This ring finishes the camera opening in the nose of a small drone and hides the gap round the lens.

- Datum: front face of the camera's barrel, measured forward.
- The barrel is 5.2 mm across. Its lens, 2.4 mm across, stands 0.5 mm out of it.
- The nose is an ABS wall from about 0.75 to 1.85 mm, with a 5.8 mm round opening on the lens axis.
- The ring goes in from outside after the body is closed, and may not touch the camera.
- Seen from the lens centre, at least 90° must stay clear.
- No load beyond handling.
- 50,000 a year.

With no load to carry, this is a matter of fit and sight lines. ABS moulds cleanly at this size and glues well to the ABS nose.

The ring is 5.7 mm outside, which leaves 0.05 mm all round for glue, and 1.3 mm long. A 0.3 mm chamfer at the rear leads it into the opening. Set with its front about level with the nose, its rear ends some 0.65 mm ahead of the barrel, so it never pushes on the barrel. The lens stands 0.5 mm out, so the ring ends 0.15 mm ahead of that too.

The throat is 2.6 mm, 0.1 mm wider than the lens on each side, so little of the barrel shows. After 0.5 mm it flares to 5 mm at the front. From the lens centre that keeps about 120° clear. A flat on one side, 0.4 mm deep, keeps the gate's scar away from the opening's wall.

The ring is this short to keep it off the lens. It may sit 0.05 mm off centre, and the play of the body's screws lets the nose shift 0.15 mm against the camera. A ring 1.6 mm long would reach 0.15 mm back over the lens, and that 0.2 mm would use up the 0.1 mm beside the lens and what its rounded edge adds, with nothing left for the mouldings. The screws' play also acts fore and aft and can use up the 0.15 mm ahead of the lens. But the lens's edge is rounded by 0.45 mm, so its tip is only 1.5 mm across and has 0.55 mm free on each side, against the 0.2 mm of shift.

The part in CadQuery (millimetres):

```python
"""Lens bezel. Z points forward from the ring's rear face, which lies 0.65 mm ahead of the barrel's front face."""

import cadquery as cq

GLUE_GAP = 0.05
BEZEL_D = 5.8
BEZEL_L = 1.3  # ends 0.15 ahead of the lens
BEZEL_FLAT = 2.45  # for the gate's scar

outer = BEZEL_D / 2 - GLUE_GAP
bezel = (
    cq.Workplane("XZ")
    .polyline([(1.3, 0), (outer - 0.3, 0), (outer, 0.3), (outer, BEZEL_L), (outer - 0.35, BEZEL_L), (1.3, 0.5)])
    .close()
    .revolve(360, (0, 0, 0), (0, 1, 0))
)
flat = (
    cq.Workplane("XY")
    .box(BEZEL_D - BEZEL_FLAT, BEZEL_D, 0.7, centered=(False, True, False))
    .translate((BEZEL_FLAT, 0, 0))
)

result = bezel.cut(flat)
```
